Roller stands for heavy shells are set on rails and then fixed. Two of these parts under each stand grip its rails.

- Datum: the flat underside of the stand's floor, z = 0.
- Rail: square, 50.8 mm wide, top at z = −95.3. It stands on a much wider flange at z = −146.1.
- Each part must hold 8.5 kN along the rail, which comes from a shell being pushed over the rollers. Count on a friction of 0.15.
- One worker sets and frees it from the side with a spanner.
- The stand's weight must stay on its wheels or feet.

We need 32 a year, for a dusty hall.

To hold 8.5 kN with friction on both sides of the rail, the clamp must squeeze with 8,500 / (2 × 0.15) = 28 kN. One M16 screw gives that at about 90 N m.

The part is a fork, flame-cut from 50.8 mm S355 plate and welded under the floor. One leg bears on the rail; the other stands 5 mm off it and has an M16 thread through its 39.6 mm width, so the screw presses on the rail's side. The screw sits 33 mm below the slot's end, and bends the leg with 0.93 kN m: about 70 MPa.

The slot ends 10 mm above the rail and the legs stop 6 mm above the flange, so the clamp takes no weight. The slot's inner corners have a radius of 8 mm, because the squeeze tries to open them.

CAD program (FreeCAD, mm):

```python
"""Rail clamp. Straddles the rail; its screw pinches the rail's side.

Y is up here, with the underside of the stand's floor at y = 0; Z runs along the rail.
"""

import FreeCAD as App
import Part
from FreeCAD import Vector

INCH = 25.4
T38 = 38.1
T51 = 50.8
TRACK_BOX = (8 * INCH, 16 * INCH, 0.5 * INCH)  # width, height, wall
FLOOR = TRACK_BOX[1]  # the shop floor
BED_Z = FLOOR + T38
BED_FLANGE, BED_WEB, BED_RAIL = (13 * INCH, 0.75 * INCH), (0.5 * INCH, 9.5 * INCH), (2 * INCH, 2 * INCH)
BED_TOP = BED_Z + 2 * BED_FLANGE[1] + BED_WEB[1]
CARRIAGE_Z = 870


def outline(thickness, *corners):
    """A plate of that outline, about the XY plane; a corner's third number is its radius."""
    points = [Vector(c[0], c[1], -thickness / 2) for c in corners]
    plate = Part.Face(Part.makePolygon(points + points[:1])).extrude(Vector(0, 0, thickness))
    for x, y, radius in [c for c in corners if len(c) == 3]:
        edges = [e for e in plate.Edges if (e.CenterOfMass - Vector(x, y, 0)).Length < 0.001]
        plate = plate.makeFillet(radius, edges)
    return plate


def rod(d, start, end):
    """A cylinder between two points."""
    way = end - start
    return Part.makeCylinder(d / 2, way.Length, start, way)


depth, slot = CARRIAGE_Z - BED_TOP - 6, BED_RAIL[0] / 2
part = outline(T51, (-70, 0), (-70, -depth), (-slot, -depth), (-slot, -85, 8), (slot + 5, -85, 8), (slot + 5, -depth), (70, -depth), (70, 0))
part = part.cut(rod(16, Vector(slot, BED_TOP + 28 - CARRIAGE_Z, 0), Vector(70, BED_TOP + 28 - CARRIAGE_Z, 0)))

result = part
Part.show(result)
```
